Outer shell of a benchtop slide stainer, 150 a year, with little money for tooling. Datum: turret axis at bench level; X right, Y rearwards, Z up; mm.

- A deck, 626 across and 2 thick, lies in it with its underside at Z 148. A foam seal, radius 310 to 314, presses up under the same seat. Inside radius 302 stays open.
- Two hood rims, 4 thick, turn on it: outside radius 324.5 at Z 152.5 and 335 at Z 155.
- Keypad 91 x 136 x 3.9, its face centred at (320.5, -280, 76), sloping 25° to the front; opening 80 x 78 behind it, centred 21 up the slope.
- Rear openings from the bottom edge: 98 wide to Z 127 at X ±192; 72 wide to Z 140 at X 297. Drain, 38 across, at X 0, Z 44.
- Rear M4 screws (X, Z): (±157, 135), (±229, 135), (±133, 52), (±250, 33).
- Front and sides: three ABS blocks, 20 x 20 x 16, bonded inside the walls and screwed down to the chassis at Z 24; centres (X, Y): (374, -280), (-335, 115), (-170, -309).
- Room: 850 x 850.
- Xylene splashes; mains inside.

At 150 a year a mould for a shell this size cannot be paid for, so it is vacuum-formed over a raised tool, from ABS V0 because mains parts sit inside. Xylene attacks ABS, so the outside gets two-pack polyurethane paint. The mouth's cut edge and the underside from there out to the foam seal are open to the xylene below the deck, so they are painted too, after routing.

Forming gives one skin, 4 mm nominal. The walls lean 3° to release and outside edges are rounded. Seats are therefore steps in the skin: 148 mm for the deck, 152.5 and 155 mm for the hood rims. The deck's step has a radius of 314 mm, 1 mm more than the deck.

The keypad lies in a recess 4 mm deep, so its film ends just below the surface. The recess's sides flare, which lets the tool out.

A router cuts the mouth, the display opening, the rear notches, the screw holes and a 40 mm drain hole afterwards. The skirt ends 15 mm above the bench.

CAD program (build123d, mm):

```python
"""Housing."""

import math
from functools import cache
from build123d import *

ON = (Align.CENTER, Align.CENTER, Align.MIN)
CUT = Mode.SUBTRACT
CLEAR = {2.5: 2.7, 3: 3.4, 4: 4.5, 5: 5.5, 6: 6.6}  # clearance holes


def tan(degrees):
    return math.tan(math.radians(degrees))


def polar(r, degrees, *z):
    return (r * math.cos(math.radians(degrees)), r * math.sin(math.radians(degrees)), *z)


WALL, DRAFT, EDGE_R = 4, 3, 7
LEFT, RIGHT, FRONT, BACK = -350, 389, -368, 320  # the walls, carried down to the bench
CORNERS = {(LEFT, FRONT): 344, (RIGHT, FRONT): 33, (RIGHT, BACK): 48, (LEFT, BACK): 48}
SKIRT_Z, TOP_Z, TRACK_Z, LEDGE_Z = 15, 155, 152.5, 148
DRUM_R, DRUM_FOOT_R, DRUM_LEAN, BULGE_R, FOOT_BLEND = 339.5, 358, -15.5, 345, 4
LEDGE_R, TRACK_R, MOUTH_R = 314, 326.5, 302
SLOPE, SLOPE_Y, SLOPE_R = 25, -110, 150
SLOPE_PLANE = Plane((0, SLOPE_Y, TOP_Z)).rotated((SLOPE, 0, 0))
REAR = Pos(0, BACK, 0) * Rot(0, 0, 180) * Rot(90 - DRAFT, 0, 0)  # on the rear wall: x across, y up, z out
KEYPAD_W, KEYPAD_H, KEYPAD_R, RECESS = 91, 136, 3, 4
KEYPAD = SLOPE_PLANE.location * Pos(320.5, -187.5, -RECESS)
KEYPAD_PORT = (80, 78)
KEYPAD_PORT_Y = 21
DRAIN_Z = 44
DRAIN_D = 38
PANEL_X = 192
NOTCH, NOTCH_TOP = 98, 127
WALL_SCREWS = [(157, 135), (229, 135), (133, 52), (250, 33)]
HOLDER_X = -297
HOLDER_Y = 33
HOLDER = (70, 105, 30)


def rounded(*corners):
    """An outline from corners (x, y) or (x, y, radius)."""
    with BuildSketch() as s:
        Polygon(*[c[:2] for c in corners], align=None)
        for x, y, r in (c for c in corners if len(c) > 2):
            fillet(s.vertices().sort_by_distance((x, y, 0))[0], r)
    return s.sketch


def plan(inset):
    with BuildSketch() as s:
        Circle(BULGE_R - inset)
        split(bisect_by=Plane.XZ.offset(40 - BACK), keep=Keep.BOTTOM)
        add(rounded(*[(x - math.copysign(inset, x), y - math.copysign(inset, y), r - inset) for (x, y), r in CORNERS.items()]))
        fillet(s.vertices().sort_by_distance((0, BACK, 0))[:2], 10 + inset)
    return s.sketch


@cache
def housing_body(inset):
    top = TOP_Z - inset
    with BuildPart() as walls:
        extrude(plan(inset), top, taper=DRAFT)
    with BuildPart() as wedge:
        add(walls)
        split(bisect_by=SLOPE_PLANE.offset(-inset), keep=Keep.BOTTOM)
        fillet(wedge.edges().filter_by(Axis.X).group_by(Axis.Z)[-1].sort_by(Axis.Y)[0], SLOPE_R - inset)
        blend = wedge.edges().filter_by(Axis.X).filter_by_position(Axis.Y, 2 * SLOPE_Y, 0)
        fillet([e for e in wedge.edges() if e.bounding_box().min.Z > 1 and e not in blend], EDGE_R - inset)
    with BuildPart() as p:
        with BuildSketch(Plane((DRUM_LEAN, DRUM_LEAN, 0))):
            Circle(DRUM_FOOT_R - inset)
        with BuildSketch(Plane.XY.offset(TOP_Z)):
            Circle(DRUM_R - inset)
        loft()
        split(bisect_by=Plane.XY.offset(top), keep=Keep.BOTTOM)
        fillet(p.edges().sort_by(Axis.Z)[-1], EDGE_R - inset)
        add(walls, mode=Mode.INTERSECT)
        split(bisect_by=Plane.XZ.offset(SLOPE_Y))
        add(wedge)
        ledge, track, shift = LEDGE_Z - inset, TRACK_Z - inset, inset * tan(22.5)
        with BuildSketch(Plane.XZ):  # steps for the deck and the inner hood
            add(rounded((0, ledge), (LEDGE_R + shift, ledge, 2 + inset), (LEDGE_R + shift + track - ledge, track, 4.5 - inset), (TRACK_R + shift, track, 2 + inset), (TRACK_R + shift + 5, track + 5), (0, track + 5)))
        revolve(axis=Axis.Z, mode=CUT)
        fillet(p.edges(Select.NEW), 4.5 - inset)
        with BuildSketch(Plane(KEYPAD).offset(-inset)):
            RectangleRounded(KEYPAD_W + 2 + inset, KEYPAD_H + 2 + inset, KEYPAD_R + 1 + inset / 2)
        extrude(amount=RECESS + 1, taper=-37, mode=CUT)
        fillet(p.edges(Select.NEW), 4.5 - inset)
        fillet(p.faces().sort_by_distance(KEYPAD.position)[0].edges(), 1 + inset)
        if not inset:  # the drum's foot is blended on the keypad's side only
            fillet(p.edges().sort_by_distance(polar(DRUM_FOOT_R, -45, TOP_Z / 2))[0], FOOT_BLEND)
    return p.part


REAR_NOTCHES = [(PANEL_X, NOTCH, NOTCH_TOP), (-PANEL_X, NOTCH, NOTCH_TOP), (HOLDER_X, HOLDER[0] + 2, HOLDER_Y + HOLDER[1] + 2)]
WALL_HOLES = [(side * x, y) for side in (1, -1) for x, y in WALL_SCREWS]

with BuildPart() as p:
    add(housing_body(0))
    add(housing_body(WALL), mode=CUT)
    split(bisect_by=Plane.XY.offset(SKIRT_Z))
    Hole(MOUTH_R)
    with BuildSketch(Plane.ZX.offset(BACK)):
        for x, width, top in REAR_NOTCHES:
            with Locations((0, -x)):
                RectangleRounded(2 * top, width, 3)
    extrude(amount=-4 * WALL, mode=CUT)
    with Locations(*[REAR * Pos(*point) for point in WALL_HOLES]):
        Hole(CLEAR[4] / 2, WALL + 1)
    with BuildSketch(Plane(KEYPAD)):
        with Locations((0, KEYPAD_PORT_Y)):
            RectangleRounded(*KEYPAD_PORT, 3)
    extrude(amount=WALL + 2, dir=(0, 0, 1), both=True, mode=CUT)
    with Locations(Pos(0, BACK, DRAIN_Z) * Rot(-90, 0, 0)):
        Cylinder(DRAIN_D / 2 + 1, 30, align=ON, mode=CUT)

result = p.part
```
